At the top of a gantry's lifting ram, a short toothed belt links a gearbox to a ball screw, and this cover keeps fingers and dust out of it. It closes onto a head plate of 157 by 86 mm. Seen from above, the plate reaches from the screw's axis 41 mm to the left, 116 mm to the right, 31 mm up the page and 55 mm down it. The gearbox's axis lies 78.7 mm toward the long side and 15 mm down, and can shift 0.8 mm each way. The belt's back runs at a radius of 29.6 mm round the gearbox pulley; the screw's pulley has 34 mm flanges. Shaft and pulleys reach 38 mm above the plate. Four bolts with 10 mm washers, on a 62 mm circle round the gearbox's axis, stand 4.5 mm high. For the cover, the plate has six M5 holes, tapped 10.5 mm deep: 109 and 46 mm from the screw's axis toward the long side and 25 mm toward the short one, at each place one 24.5 mm up and one 48.5 mm down. The cover rides with the ram at 0.5 m/s and carries no load; 50 are needed a year.

Fifty a year do not pay for a mould or a casting pattern, so the cover is hollowed from a block of 6061-T6. It matches the head plate's outline and is 62 mm high, with a 52 mm deep pocket that clears the shafts by 14 mm and leaves a 10 mm end wall.

The pocket follows the belt. Its radius is 32 mm round the gearbox pulley, 2.4 mm off the belt's back before the 0.8 mm of shift, and 27 mm round the screw's pulley. The outer wall beside the ball screw is 4 mm. The thinnest metal, about 0.9 mm, lies between the pocket and the counterbore of the middle upper cover screw.

The bolts' washers reach a radius of 36 mm, outside the pocket, so a square relief of 62 mm, 8 mm deep, makes room for them at the open face. Six M5 screws hold the cover, with heads sunk 21 mm so that 50 mm screws reach the plate.

CAD program (CadQuery, mm):

```python
"""Belt cover.

-x points up the ram, and the open face is at x = -22. The ball screw's axis is at y = 0, z = 55; the long side points to -y.
"""

import math
import cadquery as cq

SIDE = 80
HALF = SIDE / 2
SCREW_Z = 55
Z_BELT_CENTRES = 80.1  # for a belt of 60 teeth
Z_DRIVE_Y = -math.sqrt(Z_BELT_CENTRES ** 2 - (SCREW_Z - HALF) ** 2)
HEAD_T, HOOD_H, HEAD_Y, HEAD_Z, HEAD_R = 22, 62, (-116, 41), (0, 86), 3
HOOD_POCKET_R, HOOD_POCKET_DEPTH, HOOD_EDGE = 27, 52, 1
HOOD_WIDE_R, HOOD_WIDE_END = 32, (-63, 43)  # the pocket is wider from the large pulley to here
HOOD_RELIEF, HOOD_RELIEF_DEPTH = (62, 62, 8.5), 8
HOOD_SCREWS = ([-109, -46, 25], [6.5, 79.5])
HOOD_HOLES = (5.5, 9.5, 21)  # diameter, counterbore's diameter and depth

open_face = cq.Workplane("YZ", origin=(-HEAD_T, 0, 0))
# looks along -x, with local x along z and local y along y
screw_face = cq.Workplane(cq.Plane(origin=(-HEAD_T - HOOD_H, 0, 0), xDir=(0, 0, 1), normal=(-1, 0, 0)))

part = (
    cq.Workplane("XY", origin=(-HEAD_T - HOOD_H, HEAD_Y[0], HEAD_Z[0]))
    .box(HOOD_H, HEAD_Y[1] - HEAD_Y[0], HEAD_Z[1] - HEAD_Z[0], centered=False)
    .edges("|X").fillet(HEAD_R)
    .faces("<X").edges().chamfer(HOOD_EDGE)
)

for (y, z), radius in (((Z_DRIVE_Y, HALF), HOOD_WIDE_R), ((0, SCREW_Z), HOOD_POCKET_R)):
    dy, dz = HOOD_WIDE_END[0] - y, HOOD_WIDE_END[1] - z
    part = (
        part.copyWorkplane(open_face)
        .center(y + dy / 2, z + dz / 2)
        .slot2D(math.hypot(dy, dz) + 2 * radius, 2 * radius, math.degrees(math.atan2(dz, dy)))
        .cutBlind(-HOOD_POCKET_DEPTH)
    )

# room for the gearbox's screws
relief = cq.Sketch().rect(*HOOD_RELIEF[:2]).vertices().fillet(HOOD_RELIEF[2]).reset()
part = (
    part.copyWorkplane(open_face)
    .center(Z_DRIVE_Y, HALF)
    .placeSketch(relief)
    .cutBlind(-HOOD_RELIEF_DEPTH)
)

part = (
    part.copyWorkplane(screw_face)
    .pushPoints([(z, y) for y in HOOD_SCREWS[0] for z in HOOD_SCREWS[1]])
    .cboreHole(*HOOD_HOLES)
)

result = part
```
